- Red hood that marks one phase on top of a 24 kV breaker pole, and keeps rain off the clamp there.
- Datum: the axis of the clamp's stud and the clamp's top face; the line leaves to the rear.
- Clamp: 18 mm high, its sides 31.7 mm apart at the top and 33 mm at the foot. An ear reaches 30 mm forward.
- A cross bolt sits in the ear, 22 mm forward and 9 mm down. It reaches 13.6 mm to one side and 10.4 mm to the other.
- Below the clamp: a nut, 27 mm across flats, and a washer. The pole's top is 28.5 mm down.
- The clamp's top ends 15.5 mm behind the axis; there it turns into the line's pad and widens to 40 mm.
- It must stay on in wind, and come off by hand to reach the bolt.
- Sun, rain, ice, -40 to +40 °C, on warm copper.
- 600 a year.

The cap sits on live metal in full sun, so it is silicone, coloured right through: it insulates, stays soft in frost and stands the warmth of the clamp. The inside is 32 mm wide and the clamp's foot 33 mm, so the sides stretch by 1 mm and grip lightly, and a hand can pull the cap off.

That grip alone does not hold the cap in wind. A side spread by 0.5 mm, 18 mm down, presses with only about 0.06 N. Even if the front makes that five times as much, both sides and the cap's weight of 0.2 N hold 0.8 N at most. A gale of 34 m/s (0.7 kPa) lifts the top, 38 x 48 mm, with about 1.3 N. So the cap is fitted with a weatherproof releasable cable tie, 4.8 mm wide and 250 mm long. It goes round the outside 20 to 25 mm down, and behind under the pad. Drawn tight, it pulls front and sides in below the clamp's foot, and it opens by hand. The pole's top is only 3.5 mm below the tie, so it cannot slip down off the cap. One tie is bought with each cap; the program draws the cap alone.

Top, front and sides are 3 mm thick. The front closes against the ear, and the cross bolt fits between the sides. They hang down 28 mm, past clamp and nut, and stop 0.5 mm above the pole. The rear is open for the pad, and the cap ends 15 to 17 mm behind the axis, where the clamp begins to widen.

It is pressed in a two-part mould that opens upward. Below and behind, the core forms the openings. At the rear it shuts against the cavity on a face that leans by 3°; an upright face would scrape and soon let rubber through. The outer front and top edges are rounded by 4 mm.

The part in OpenSCAD (millimetres):

```openscad
// Red terminal cap. A soft hood, open below and behind, that grips the sides of the terminal; z = 0 is the terminal's top.
// A releasable cable tie, 4.8 wide, goes round it 20 to 25 down, below the terminal's foot, and holds it in wind.

$fn = 96;
eps = 0.01;

SHUT_OFF = tan(3);  // lean of the faces on which the halves of a mould shut
POLE_H = 546;
TERMINAL_NUT_H = 9;
TERMINAL_WASHER = [24, 18.2, 1.5];  // DIN 7603 A
TERMINAL_Z = POLE_H + TERMINAL_WASHER[2] + TERMINAL_NUT_H;
TERMINAL_H = 18;
TERMINAL_EAR = 22;
CAP_W = 38;
CAP_WALL = 3;
CAP_BACK = 17;
CAP_FRONT = -TERMINAL_EAR - 8 - CAP_WALL;
CAP_DROP = TERMINAL_Z + TERMINAL_H - POLE_H - 0.5;
CAP_R = 4;

// Block with its front and top side edges rounded
module rounded_block() {
    length = CAP_BACK - CAP_FRONT - CAP_R;
    height = CAP_DROP + CAP_WALL - CAP_R;
    hull() {
        for (x = [-1, 1] * (CAP_W / 2 - CAP_R))
            translate([x, CAP_FRONT + CAP_R, CAP_WALL - CAP_R]) {
                sphere(r = CAP_R);
                rotate([-90, 0, 0]) cylinder(h = length, r = CAP_R);
                translate([0, 0, -height]) cylinder(h = height, r = CAP_R);
            }
        translate([-CAP_W / 2, CAP_FRONT + CAP_R, -CAP_DROP])
            cube([CAP_W, length, height]);
    }
}

module terminal_cap_outside() {
    side = [
        [CAP_FRONT, -CAP_DROP],
        [CAP_BACK, -CAP_DROP],
        [CAP_BACK - SHUT_OFF * (CAP_DROP + CAP_WALL), CAP_WALL],
        [CAP_FRONT, CAP_WALL]
    ];
    intersection() {
        rounded_block();
        rotate([90, 0, 90])
            linear_extrude(CAP_W + 2, center = true)
                polygon(side);
    }
}

difference() {
    terminal_cap_outside();
    translate([-CAP_W / 2 + CAP_WALL, CAP_FRONT + CAP_WALL, -CAP_DROP - eps])
        cube([CAP_W - 2 * CAP_WALL, CAP_BACK - CAP_FRONT, CAP_DROP + eps]);
}
```
